- Emergency ballast of an underwater vehicle: it hangs from a holding magnet in the belly and falls when the current stops. It must take at least 5 kg off the vehicle's weight in sea water.
- Datum: the magnet's lower face.
- Magnet: 63 mm diameter, 30 high, 1,000 N in full contact, with an M8 thread through its centre. Its 5 mm lead leaves sideways, with the underside 23.5 mm above the face.
- Belly opening: 139.9 mm diameter, concentric. The skin's outer face lies 32 mm below the datum.
- On deck an M8 × 55 screw from below secures the weight. It is taken out before each launch, once the magnet holds. The cradle's deck is 63 mm below the datum, and has a 160 mm hole under the weight, through which weight and screw are fitted.
- It may not stick or jam.
- One a year.

The magnet must grip it, so it is steel, and plain S235 is magnetic, cheap and heavy. Turned to 135 × 65 mm it weighs 6.5 kg, or 5.7 kg in sea water. The magnet holds about 15 times its weight in full contact, which leaves room for a coating's gap.

A pocket 66 mm wide and 22 mm deep surrounds the magnet with 1.5 mm of play. It centres the weight and keeps it from sliding off sideways. Its rim stays 1.5 mm under the magnet's lead.

In the belly opening 2.4 mm is free all round. The lower edge has a 10 mm chamfer, since it stands 11 mm below the skin. The floor is 43 mm thick, so the deck screw passes a 9 mm hole and still has 12 mm of thread in the magnet.

Hot-dip zinc stops rust, and as a thin non-magnetic layer it keeps the steel from sticking when the current goes.

The part in FreeCAD (millimetres):

```python
"""Drop weight. The magnet holds the floor of its pocket, whose zinc keeps it from sticking. On deck a transit screw goes through it into the magnet.
z runs up from the weight's underside; the datum, the magnet's lower face, is the pocket's floor at z = 43."""

import FreeCAD as App
import Part
from FreeCAD import Vector

DROP_WEIGHT = (135, 65)
DROP_POCKET = (66, 22)
CLEARANCE = {3: 3.4, 4: 4.5, 5: 5.5, 6: 6.6, 8: 9, 10: 11, 16: 17}

(r, top), (pocket, floor), hole = (DROP_WEIGHT[0] / 2, DROP_WEIGHT[1]), (DROP_POCKET[0] / 2, DROP_WEIGHT[1] - DROP_POCKET[1]), CLEARANCE[8] / 2

part = Part.makeCylinder(r, top)
part = part.cut(Part.makeCylinder(pocket, DROP_POCKET[1] + 1, Vector(0, 0, floor)))
part = part.cut(Part.makeCylinder(hole, top + 2, Vector(0, 0, -1)))

rims = [e for e in part.Edges if abs(e.CenterOfMass.z - top) < 0.01]
part = part.makeChamfer(2, rims)
foot = [e for e in part.Edges if abs(e.CenterOfMass.z) < 0.01 and e.BoundBox.XMax > r - 0.1]
part = part.makeChamfer(10, foot)

result = part
Part.show(result)
```
